Laboratory staff hold a manual pipette for hours, hung on one finger and worked by the thumb. Its hard handle, of glass-filled polypropylene, needs a soft hold at the front and under the finger hook.

Heights count from the handle's lower end, x rearward from the plunger axis.

- The handle's front is a half ellipse, reaching forward and to each side: 14.3 and 13.3 mm at height 0, 15.0 and 12.6 at 80, 14.0 and 12.2 at 120.
- A step in the handle at about x 11.6 takes the rear edge.
- The hook's core is 13.6 mm wide, curved at 23.3 mm radius about x −28.5, height 134.5. A 4 mm wide gusset under it reaches in to 20 mm radius about x −34, height 135.
- Leave free, at x 0 on one side: a window 7.6 × 29.5 mm centred at 56.2, and a slot 9 × 3 mm at 27.5.
- The finger may carry 50 N of thumb force plus 3 N of weight.
- Handle with grip: at most 32 mm thick, side to side.
- Wiped with 70% ethanol; autoclaved at 121 °C.
- Yearly need: 10,000.

A soft layer that is only pushed on could creep off the handle and trap liquid. This one is TPE injected over the handle, in a vulcanised grade that bears the autoclave and bonds to polypropylene.

On the sides it is about 1.2 mm thick. At the front it swells to 19.6 − 15.0 = 4.6 mm at height 80, so the soft material fills the hand and the hard shell needs no thick front wall.

The grip frames a bare panel about 13 mm wide on each side, which leaves the window and slot clear. The strip behind each panel joins the front above and below, so it has no loose end to lift. The rear edge meets the handle's step at full thickness instead of thinning to a feather edge.

Under the hook the finger lies in a curve of 17.5 mm radius, with 2.5 mm of TPE over the gusset. Twelve fanned ribs, 2.6 mm wide, stand 0.9 mm proud of the front.

CAD program (build123d, mm):

```python
"""Grip."""

from functools import cache
from math import radians, tan
from build123d import *

CUT, KEEP = Mode.SUBTRACT, Mode.INTERSECT
DRAFT = 0.6
HANDLE_HALF, SPINE_X = 14.5, 26.5  # half depth
BELLY = [(0, 15.6), (20, 16.7), (40, 18.1), (60, 19.2), (80, 19.6), (100, 19), (120, 17.7), (140, 16.6), (165, 16)]
CROWN = [(-48.6, 144), (-47, 151.5), (-42, 157.4), (-33, 160.6), (-24, 160.5), (-15, 159.4), (-6, 158.8), (2, 158.3), (9, 156.4), (16, 152.5)]
SHOULDER, SHOULDER_ANGLE = (25.5, 129.3), 33
SHOULDER_PLANE = Plane((SHOULDER[0], 0, SHOULDER[1])).rotated((0, SHOULDER_ANGLE, 0))
NECK_X = 14
NECK_Y = 13
HOOK_AT, HOOK_R, HOOK_HALF = (-34, 135), 17.5, 9
GRIP_T, GRIP_X, BOND = 1.2, 11.9, 0.02  # least thickness, rear edge, bond line
CORE_BELLY = 0.35  # the share of the belly that the body fills under the grip
PANEL = [(-6.2, 19), (6.8, 26), (6.8, 114.3), (-6.2, 119.3)]
RIBS, RIB_Z, RIB_PITCH, RIB_ANGLE, RIB_FAN = 12, 15.3, 9.55, 35, 4
CEILING = 155.5


def lean(length, taper=DRAFT):
    """What a drafted wall moves in over this length."""
    return abs(length) * tan(radians(taper))


def shoulder_at(x):
    return SHOULDER[1] + (SHOULDER[0] - x) * tan(radians(SHOULDER_ANGLE))


@cache
def column(inset=0, core=False):
    """The handle's shaft: an elliptic front, flanks that close in, a narrow spine."""
    with BuildPart() as part:
        for z, front in BELLY:
            y, x = HANDLE_HALF - lean(z * 0.85) - inset, SPINE_X - lean(z * 0.7) - inset
            flank = [(0, y), (7, y - 1.3), (14, y - 3.4), (x - 5, y - 5.2), (x - 1.2, y - 7.6)]
            reach = y + 1 + CORE_BELLY * (front - BELLY[0][1]) if core else front - inset
            with BuildSketch(Plane.XY.offset(z)):
                with BuildLine():
                    EllipticalCenterArc((0, 0), reach, y, start_angle=90, arc_size=180)
                    Spline(*flank, (x, 0), *[(u, -v) for u, v in flank[::-1]], tangents=[(1, 0), (-1, 0)])
                make_face()
        loft()
    return part.part


def hook(at, radius, half, rounding, sweep):
    """A bar with a rounded underside, bent about a finger."""
    with BuildPart() as part:
        with BuildSketch(Plane.XY.offset(at[1])):
            with BuildLine():
                x = at[0] + radius + rounding
                EllipticalCenterArc((x, 0), rounding, half, start_angle=90, arc_size=180)
                Polyline((x, half), (6, half), (6, -half), (x, -half))
            make_face()
        revolve(axis=Axis((at[0], 0, at[1]), (0, -1, 0)), revolution_arc=sweep)
    return part.part


@cache
def handle_form():
    """The outside of body and grip together."""
    with BuildPart() as head:
        with BuildSketch(Plane.XY.offset(130)):
            Ellipse(NECK_X, NECK_Y)
        with BuildSketch(Plane.XY.offset(165)):
            Ellipse(NECK_X - lean(35), NECK_Y - lean(35))
        loft()
        add(hook(HOOK_AT, HOOK_R, HOOK_HALF, 8, 141))
        with BuildSketch(Plane.XZ):
            with BuildLine():
                Spline(*CROWN)
                Polyline(CROWN[-1], (CROWN[-1][0], 120), (CROWN[0][0], 120), CROWN[0])
            make_face()
        extrude(amount=20, both=True, mode=KEEP)
        fillet(head.faces().sort_by(Axis.Z)[-1].edges().filter_by(lambda edge: edge.center().X > 0), 1.2)
    with BuildPart() as form:
        add(column())
        split(bisect_by=SHOULDER_PLANE, keep=Keep.BOTTOM)
        add(head.part)
    return form.part


@cache
def grip_room(inset=0):
    """Where the soft grip lies: round the front and under the hook, framing a panel on each side."""
    with BuildPart() as room:
        with BuildSketch(Plane.XZ) as outline:
            with BuildLine():
                rim = Spline((-46.6, 149), (-45, 152.6), (-41, 156.6), (-33, 159.3), (-26, 159.2), (-19, shoulder_at(-19) - 1.7))
                Polyline(rim @ 1, (GRIP_X, shoulder_at(GRIP_X) - 1.7), (GRIP_X, 21), (-24, -1), (-42, 144), rim @ 0)
            make_face()
            fillet(outline.vertices().group_by(Axis.X)[-1], 7)
            with BuildSketch(mode=CUT) as panel:
                Polygon(*PANEL, align=None)
                fillet(panel.vertices().group_by(Axis.X)[-1], 2)
                fillet(panel.vertices().group_by(Axis.X)[0], 0.5)
            if inset:
                offset(amount=-inset, kind=Kind.INTERSECTION)
        extrude(amount=20, both=True)
        with BuildSketch():  # the rear step stands square to the flank, which gives it draft
            with Locations((GRIP_X - 3.5 - inset, 0)):
                Polygon((0, 0), (6, -20), (10, -20), (10, 20), (6, 20), align=None)
        extrude(amount=CEILING, mode=CUT)
        add(column(GRIP_T - inset, core=True), mode=CUT)
        add(hook((-28.5, 134.5), 23.3 - inset, HOOK_HALF - 2.2 + inset, 4 + inset, 145), mode=CUT)  # the hook's stiff core
        add(hook(HOOK_AT, HOOK_R + 2.5 - inset, 2 + inset, 1.5 + inset, 122), mode=CUT)  # and its gusset
    return room.part


@cache
def ribbed_form():
    with BuildPart() as part:
        with BuildSketch(Plane.XZ):
            for k in range(RIBS):
                angle = RIB_ANGLE - k * RIB_FAN
                rise = 5 * tan(radians(angle))
                with Locations(Pos(-12.5, RIB_Z + k * RIB_PITCH + rise * 0.8) * Rot(0, 0, angle) * Pos(-6.8, 0)):
                    RectangleRounded(16, 2.6, 1)
        extrude(amount=20, both=True)
        add(column(-0.9), mode=KEEP)
        add(handle_form())
    return part.part


with BuildPart() as part:
    add(ribbed_form())
    add(grip_room(BOND), mode=KEEP)

result = part.part
```
